- Anchors the adjustment that pushes a belt idler's axle along a slot and keeps it there.
- Datum: the axle's centre at mid travel, and the inner face of the frame plate that has the slot. The plate is 8 mm thick aluminium.
- The axle is 20 mm in diameter and moves 6 mm each way along the slot. It is to be pushed from the front only.
- Push: up to 800 N, from two strands of belt at 400 N each.
- A sheet-metal switch panel spans the machine and is to be carried by this part's inner face.
- Adjusted with a spanner a few times in the machine's life; must not work loose on stairs.
- Splashes.
- Yearly need: 1200.

A block with a screw through it does the job. I saw it from 30 × 40 mm aluminium flat bar, 26 mm thick, and drill it in a jig; nothing needs milling.

An M6 × 70 jack screw runs lengthwise. Only the last 16 mm of its hole is tapped and the rest is clearance, which gives enough thread for 800 N without a long tapping job. A lock nut on the rear face stops it turning.

Two M6 screws, 20 mm apart, go crosswise through panel and block into the frame plate. The jack pushes 13 mm off that plate, so the block wants to tilt with 800 N × 13 mm = 10 N m, which adds less than 400 N to the rear screw. The cross holes lie 12 mm below the jack's hole, which leaves 5.4 mm of metal between them.

The model, in build123d:

```python
"""Tensioner.

The origin is the middle of the block; x runs rearward along the slot and z up, square to it.
The axle's centre at mid travel lies at x = 52.5, z = 6. The frame plate's inner face is at y = 13 on the right side of the machine and at y = -13 on the left.
"""

from build123d import *

ROLLER_Z = 47
TENSION_AT = (180, 41)
TENSION_SIZE = (40, 26, 30)
TENSION_SCREWS = ((168, 35), (188, 35))
JACK_THREAD = 16
CLEAR = {3: 3.4, 4: 4.5, 5: 5.5, 6: 6.6, 8: 9}


def bore(at, along, d, depth):
    """A drilled hole from a point, to cut away."""
    return Solid.make_cylinder(d / 2, depth, Plane(at, z_dir=along))


def tensioner_holes():
    (long, wide, _), (x0, z0) = TENSION_SIZE, TENSION_AT
    return ([((-long / 2, 0, ROLLER_Z - z0), (1, 0, 0), CLEAR[6], long - JACK_THREAD, False), ((long / 2, 0, ROLLER_Z - z0), (-1, 0, 0), 6, JACK_THREAD + 0.5, True)]
            + [((x - x0, -wide / 2, z - z0), (0, 1, 0), CLEAR[6], wide, False) for x, z in TENSION_SCREWS])


with BuildPart() as block:
    Box(*TENSION_SIZE)
    add([bore(*hole[:4]) for hole in tensioner_holes()], mode=Mode.SUBTRACT)

result = block.part
```
